Two servo cranks turn under a horizontal deck, just above a crop row, and need a guard against fingers and leaves. Datum is the deck's underside, midway between its two screw holes. The crank shafts lie 45.8 mm left and right and 6.3 mm forward; the cranks reach 32 mm behind them and 20 mm in front, and their lowest screw heads hang 48 mm down. From each crank a flat link, 24 wide and 8 thick, runs out sideways, 31.9 to 39.9 mm below the deck and 9 mm behind the middle, and shifts a few millimetres as it works. The deck has 4.5 mm holes 32 mm ahead of and behind the middle. Swinging arms start 98 mm to either side, a fixed bar 51 mm ahead. A separate floor will close the underside. Soil, rain and the odd knock; fifteen a year.

The guard is an open ring of walls between deck and floor. It measures 168 x 78 mm, which clears the cranks' sweep and stays 14 mm from the arms. At 52 mm high it leaves 4 mm under the lowest screw heads.

Each end wall has a notch 31 mm wide, open downwards and 21.6 mm high, with its middle 9.6 mm behind the guard's. A link can so be slid in from the side, and the floor then fills the notch below it. The width leaves the 24 mm link room to shift, but fingers none. The link's edges sweep from 4.9 mm ahead of the guard's middle to 24.1 mm behind it, so 1 mm stays free on either side and no gap exceeds 6 mm. Behind such a gap, 11 mm high, ISO 13857 asks for 10 mm, and the crank stays 11.5 mm from the wall's outer face. A notch 40 mm wide would leave up to 10.8 mm beside the link, which needs 80 mm behind it, and fingers would reach the crank. The floor's designer is asked to make the part that fills each notch 30 mm wide and 10.6 mm high, with its middle 9.6 mm behind the guard's too.

Two 12 mm posts, merged into the front and rear walls, stand in line with the deck's holes. Each takes a melted-in M4 insert at both ends: the upper ones hold the guard, the lower ones its floor.

PA12 sintered from powder gives 3 mm walls and posts in one piece without a mould, and it is tough enough for knocks.

CAD program (build123d, mm):

```python
"""Crank case. Keeps fingers and leaves off the cranks; a link leaves by the notch in each end. From its lower edge."""

from build123d import *

X, Y, Z = Vector(1, 0, 0), Vector(0, 1, 0), Vector(0, 0, 1)
SIDES = (-1, 1)
LINK_T = 8
BUSH_FLANGE = 1
END_PLAY = 0.1
TOOL_BAR_H = 35
TOOL_BAR_Z = 203
TOOL_BAR_TOP = TOOL_BAR_Z + TOOL_BAR_H
SWING_TOP = 197
CASE_W = 168
CASE_L = 78
CASE_H = 52
CASE_R = 6
CASE_WALL = 3
CASE_POST = 12
CASE_SCREWS, CASE_NOTCH, CASE_NOTCH_Y, LINK_SLOT = [(0, -32), (0, 32)], 31, 9.6, 11  # from its middle; the notch leaves no gap over 6 beside a link, and LINK_SLOT is the height left open for it once the floor is on
CASE_UNDER, BLADE_LINK_Z = TOOL_BAR_TOP - CASE_H, SWING_TOP + END_PLAY + BUSH_FLANGE
INSERT_D = 5
INSERT_DEEP = 12
UP = (Align.CENTER, Align.CENTER, Align.MIN)


def at(point, way=Z, across=None):
    """A place whose z points that way, and whose x across."""
    return Plane(Vector(point), x_dir=across or (Y if abs(Vector(way).X) > 0.9 else X), z_dir=way).location


def holes(points, way, d, depth, sunk=0):
    """Holes that start at the points and run that way; sunk: countersunk for that ISO 10642 screw."""
    with Locations(*[at(p, way) for p in points]):
        Cylinder(d / 2, depth, align=UP, mode=Mode.SUBTRACT)
        if sunk:
            Cone(1.12 * sunk, d / 2, 1.12 * sunk - d / 2, align=UP, mode=Mode.SUBTRACT)


CASE_ENDS = [(s * (CASE_W - CASE_WALL) / 2, CASE_NOTCH_Y) for s in SIDES]
SLOT_UNDER = BLADE_LINK_Z + (LINK_T - LINK_SLOT) / 2 - CASE_UNDER

with BuildPart() as case:
    with BuildSketch():
        RectangleRounded(CASE_W, CASE_L, CASE_R)
        RectangleRounded(CASE_W - 2 * CASE_WALL, CASE_L - 2 * CASE_WALL, CASE_R - CASE_WALL, mode=Mode.SUBTRACT)
        with Locations(*CASE_SCREWS):
            Circle(CASE_POST / 2)
    extrude(amount=CASE_H)
    with Locations(*CASE_ENDS):
        Box(CASE_WALL, CASE_NOTCH, SLOT_UNDER + LINK_SLOT, align=UP, mode=Mode.SUBTRACT)
    for z, way in ((0, Z), (CASE_H, -Z)):
        holes([(*p, z) for p in CASE_SCREWS], way, INSERT_D, INSERT_DEEP)

result = case.part
```
